- The ring round a toy robot's single eye. It should look like a metal shutter with five blades, and it keeps the lens in the face.
- Face: a round pocket, 9.56 mm wide, 0.9 mm deep at the sides and about 1.4 mm above and below, with a flat floor. Heights run outward from that floor.
- Lens: clear, 4.5 mm across, domed to 2.5 mm. Its flange lies on the floor, 5.5 mm wide and 1.0 thick, with a gate mark of up to 0.5 mm on its edge.
- A light behind the lens flashes; nothing may cover it.
- Children will pick at it with their nails.
- Indoor use, ages six and up; 100,000 a year.

The ring is seen more than it is loaded, so it is moulded in ABS, sprayed silver for the metal look and glued into the pocket.

At 9.5 mm across it drops into the pocket with 0.06 mm of play. It is 2.3 mm high with a rounded, sloping rim, which gives a nail little to catch.

Behind is a recess 6.5 mm wide and 1.05 deep. The lens flange fits with 0.05 mm to spare in height, and the 0.5 mm all round makes room for its gate mark. The front opening is 4.6 mm at its narrowest, so the lens passes but its flange doesn't.

Five bent grooves draw the blades. They stop at 1.65 mm, which leaves 0.6 mm above the recess.

The ring has no hidden free face for a gate. It has to be trimmed flush before spraying, and I accept that extra step.

The model, in OpenSCAD:

```openscad
// Iris bezel.

$fn = 96;

GATE_RELIEF = 0.5;
BEZEL_D = 9.5;
LENS_D = 4.5;
IRIS_BLADES = 5;
LENS_FLANGE_R = 2.75;
IRIS_LINE = [[2.2, -0.5], [3.1, 0.7], [3.75, 2.9], [3.5, 3], [2.85, 0.85], [2, -0.3]];

recess = LENS_FLANGE_R + GATE_RELIEF;
eps = 0.01;

function unit(v) = v / norm(v);

// Points of the arc that rounds the convex corner `here` of a counterclockwise outline.
function rounded(before, here, after, r, steps = 24) =
    let (
        u = unit(before - here),
        v = unit(after - here),
        half = acos(u * v) / 2,
        centre = here + unit(u + v) * r / sin(half),
        start = atan2(-u[1], -u[0]) - 90,
        sweep = 180 - 2 * half
    )
    [for (i = [0:steps])
        let (a = start + sweep * i / steps)
        centre + r * [cos(a), sin(a)]];

module body() {
    foot = [BEZEL_D / 2, 0];
    shoulder = [BEZEL_D / 2 - 0.05, 1.7];
    lip = [LENS_D / 2 + 0.1, 2.4];
    seat = [LENS_D / 2 + 0.05, 1.05];

    rotate_extrude()
        polygon(concat(
            [[recess, 0], foot],
            rounded(foot, shoulder, lip, 0.9),
            rounded(shoulder, lip, seat, 0.25),
            [seat, [recess - 0.05, 1.05]]
        ));
}

module iris_line() {
    translate([0, 0, 1.65])
        linear_extrude(height = 3 - 1.65 + eps)
            polygon(IRIS_LINE);
}

difference() {
    body();
    for (i = [0:IRIS_BLADES - 1])
        rotate([0, 0, 20 + i * 360 / IRIS_BLADES])
            iris_line();
}
```
